We need the lower cover of a micro servo, which closes the electronics and traps the lead. All positions run from the centre of the servo's underside, x toward the lead, z up.

The middle case ends at z 7.2 with an outline of 22.1 × 11.4 mm. Its lips reach 1.0 mm down into you along both long sides, from x −8.4 to 8.4, with outer faces 9.9 mm apart. A board, 9.2 mm wide from x −9.5 to 8.6, its corners cut off at 45° by 2.5 mm at the x −9.5 end and by 1.6 mm at the other, hangs on solder joints with its underside at z 2.2 and parts down to z 0.9. Its edges are bare at x −6.25, 0.75 and 6.25; a knock must not load the joints.

Four screws, 1.2 mm with heads 1.8 × 0.5 mm, come from below on 19.5 × 8.8 mm. The heads bear at z 0.7 and must not stand out. The lead's soft strain relief crosses the end wall: throat 5.4 mm wide, underside z 2.95, groove 0.8 mm. The middle case holds the throat from above, and its tongue, 5.4 mm wide, fills your end wall from z 6.9 to 7.2. Lead pull: 10 N. Make 100,000 a year, for dusty use.

The board's parts end at z 0.9, so a 0.7 mm floor leaves them 0.2 mm. The walls are also 0.7 mm, which enters the strain relief's 0.8 mm groove. A tray like this, at this volume, is injection moulded in PA6 with 0.6° of draft.

- Knocks: six ledges rise to z 2.1 at the board's bare edges. They stand 0.1 mm below it, so they catch it before the solder joints give far, yet never push on it in assembly. The tallest parts have 0.2 mm to the floor, so with ledges at z 2.0, also 0.2 mm below the board, they could land first and take the knock. At z 2.1 the ledges stop the board with 0.1 mm left under its parts.
- Screws: the corners are notched 0.7 mm from below, which sinks the 0.5 mm heads. The floor steps up over the notches to keep its thickness. Bosses of 1.3 mm radius carry 1.35 mm clearance holes.
- Lead: the notch is open to the rim, so the cover slides over the relief. Its sill at z 3.1 squeezes the throat by 0.15 mm and helps keep dust out. The notch widens by 0.1 mm a side toward the rim to lead it in.

The part in build123d (millimetres):

```python
"""Bottom case."""

from build123d import *

LENGTH = 22.1
WIDTH = 11.4
CORNER_R = 0.7
BOTTOM_R = 0.3
EDGE_R = 0.2
LOW_SEAM = 7.2
DRAFT = 0.6
WALL, INSIDE_R = 0.7, 0.3
PLAY = 0.1
DECK = 13.6
SCREW_INSET = 1.3
CLEAR_D = 1.35
BOSS_R = 1.3
NOTCH_R, NOTCH_H = 1.0, 0.7
MOTOR_L = 10
MOTOR_BOSS_L = 0.5
MOTOR_Z = DECK - MOTOR_BOSS_L - PLAY
BOARD_T = 0.8
BOARD_TOP = MOTOR_Z - MOTOR_L
LEDGE_W, LEDGE_D, LEDGE_GAP, LEDGE_XS = 0.7, 1.0, 0.1, (-6.25, 0.75, 6.25)  # the ledges stand where the board's edges carry no parts, and catch it before its parts reach the floor
LEAD_Z = 4.5
THROAT_W = 5.4
THROAT_H = 2.8
ON_BASE = (Align.CENTER, Align.CENTER, Align.MIN)
SCREW_GRID = (LENGTH - 2 * SCREW_INSET, WIDTH - 2 * SCREW_INSET, 2, 2)


def drafted(outline, z0, z1, angle=DRAFT):
    """A prism that has the outline at z0 and narrows toward z1."""
    way = Vector(0, 0, z1 - z0).normalized()
    with BuildPart(mode=Mode.PRIVATE) as prism:
        extrude(Pos(Z=z0) * outline, abs(z1 - z0), dir=way)
        draft(prism.faces() - prism.faces().filter_by(Plane.XY), Plane((0, 0, z0), z_dir=way), angle)
    return prism.part


def rounded_outline(x0, x1, width, radius):
    with BuildSketch(mode=Mode.PRIVATE) as outline:
        with Locations(((x0 + x1) / 2, 0)):
            RectangleRounded(x1 - x0, width, radius)
    return outline.sketch


def corner_patches(radius):
    """Four patches that reach from the case's corners to an arc round each screw."""
    size = 2 * (SCREW_INSET + radius)
    with BuildSketch(mode=Mode.PRIVATE) as patches:
        with GridLocations(LENGTH, WIDTH, 2, 2):
            RectangleRounded(size, size, radius)
    return patches.sketch


def mouth_outline(inset=0.0):
    """The opening of the case, between its four screw bosses."""
    bosses = corner_patches(BOSS_R + inset)
    with BuildSketch(mode=Mode.PRIVATE) as outline:
        Rectangle(LENGTH - 2 * (WALL + inset), WIDTH - 2 * (WALL + inset))
        add(bosses, mode=Mode.SUBTRACT)
        corners = [v for v in outline.vertices() if max(abs(v.X) - LENGTH / 2, abs(v.Y) - WIDTH / 2) > -WALL - inset - 0.01]
        fillet(corners, INSIDE_R)
    return outline.sketch


def lead_notch():
    """The notch for the strain relief, in the plane of the case's end."""
    half, sill = THROAT_W / 2, LEAD_Z - THROAT_H / 2
    with BuildSketch(Plane.YZ.offset(LENGTH / 2), mode=Mode.PRIVATE) as notch:
        Polygon((-half, sill), (half, sill), (half + PLAY, LOW_SEAM), (-half - PLAY, LOW_SEAM), align=None)
    return notch.sketch


with BuildPart() as room:
    add(drafted(mouth_outline(), LOW_SEAM, WALL))
    fillet(room.edges().group_by(Axis.Z)[0], EDGE_R)
    # The floor steps up over the screw heads, and six ledges catch the board in a knock
    extrude(corner_patches(NOTCH_R + WALL), NOTCH_H + WALL, dir=(0, 0, 1), mode=Mode.SUBTRACT)
    with Locations(*[(x, side * (WIDTH / 2 - WALL)) for x in LEDGE_XS for side in (-1, 1)]):
        Box(LEDGE_W, 2 * LEDGE_D, BOARD_TOP - BOARD_T - LEDGE_GAP, align=ON_BASE, mode=Mode.SUBTRACT)

with BuildPart() as case:
    add(drafted(rounded_outline(-LENGTH / 2, LENGTH / 2, WIDTH, CORNER_R), LOW_SEAM, 0))
    fillet(case.edges().group_by(Axis.Z)[0], BOTTOM_R)
    extrude(corner_patches(NOTCH_R), NOTCH_H, dir=(0, 0, 1), mode=Mode.SUBTRACT)
    add(room.part, mode=Mode.SUBTRACT)
    # Notch for the strain relief, open to the seam
    extrude(lead_notch(), WALL + INSIDE_R, dir=(-1, 0, 0), mode=Mode.SUBTRACT)
    with Locations((0, 0, LOW_SEAM)), GridLocations(*SCREW_GRID):
        Hole(CLEAR_D / 2, LOW_SEAM)

result = case.part
```
